- Hand lever for the clamp screw of a flaring tool.
- Slides through an eye of Ø6.5 in the screw's Ø13 head; both mouths are countersunk to Ø9.
- Has to go in through the eye at assembly and never come out again.
- The fitter slides it to one side for leverage, or centres it to spin the screw.
- Centred, it must swing clear under the tool's handle, which sweeps about 60 mm from the eye's centre.
- Torque on the screw: 6 N·m.
- Bare hands, damp vans, regular knocks.
- Yearly need: 8,000.

Something that passes a 6.5 mm eye and then can't leave it has to change shape after fitting. The bar is Ø6.35 wire, and its last 8 mm at each end are pinched to 7.5 mm wide once it is through. The pinched ends stop in the countersinks.

At 96 mm long it swings 48 mm from the eye when centred, inside the 60 mm limit. Slid fully over, its end is 82 mm out, so 6 N·m takes 73 N of hand force. The bar then bends to about 220 MPa where it leaves the head.

I use 23MnB4, induction hardened only between two rolled grooves. The ends stay soft, so they can be pinched without cracking. They are rounded 1.5 mm for the hand. The bar is nickel plated before fitting, so the pinch can crack the plating there; I accept that.

The part in FreeCAD (millimetres):

```python
"""Cross bar. Origin: its middle. The ends are pinched wider than the eye once the bar is in the screw."""

import FreeCAD as App
import Part
from FreeCAD import Vector

bar_d, bar_l, bar_end_r = 6.35, 96, 1.5
bar_groove_d, bar_groove_w = 5.6, 1.1
pinch_l, pinch_t, pinch_w = 8, 4.9, 7.5
pinched = True

groove_at = bar_l / 2 - pinch_l - bar_groove_w
bar = Part.makeCylinder(bar_d / 2, groove_at)
groove = Part.makeCylinder(bar_groove_d / 2, bar_groove_w, Vector(0, 0, groove_at))

end_at = bar_l / 2 - pinch_l
if pinched:
    r = pinch_t / 2
    x = pinch_w / 2 - r
    a, b = Vector(-x, -r, end_at), Vector(x, -r, end_at)
    c, d = Vector(x, r, end_at), Vector(-x, r, end_at)
    outline = Part.Wire([
        Part.LineSegment(a, b).toShape(),
        Part.Arc(b, Vector(x + r, 0, end_at), c).toShape(),
        Part.LineSegment(c, d).toShape(),
        Part.Arc(d, Vector(-x - r, 0, end_at), a).toShape(),
    ])
    end = Part.Face(outline).extrude(Vector(0, 0, pinch_l))
else:
    end = Part.makeCylinder(bar_d / 2, pinch_l, Vector(0, 0, end_at))
end_edges = [e for e in end.Edges if all(abs(v.Z - bar_l / 2) < 1e-4 for v in e.Vertexes)]
end = end.makeFillet(bar_end_r, end_edges)

half = bar.multiFuse([groove, end])
result = half.fuse(half.mirror(Vector(0, 0, 0), Vector(0, 0, 1)))
Part.show(result)
```
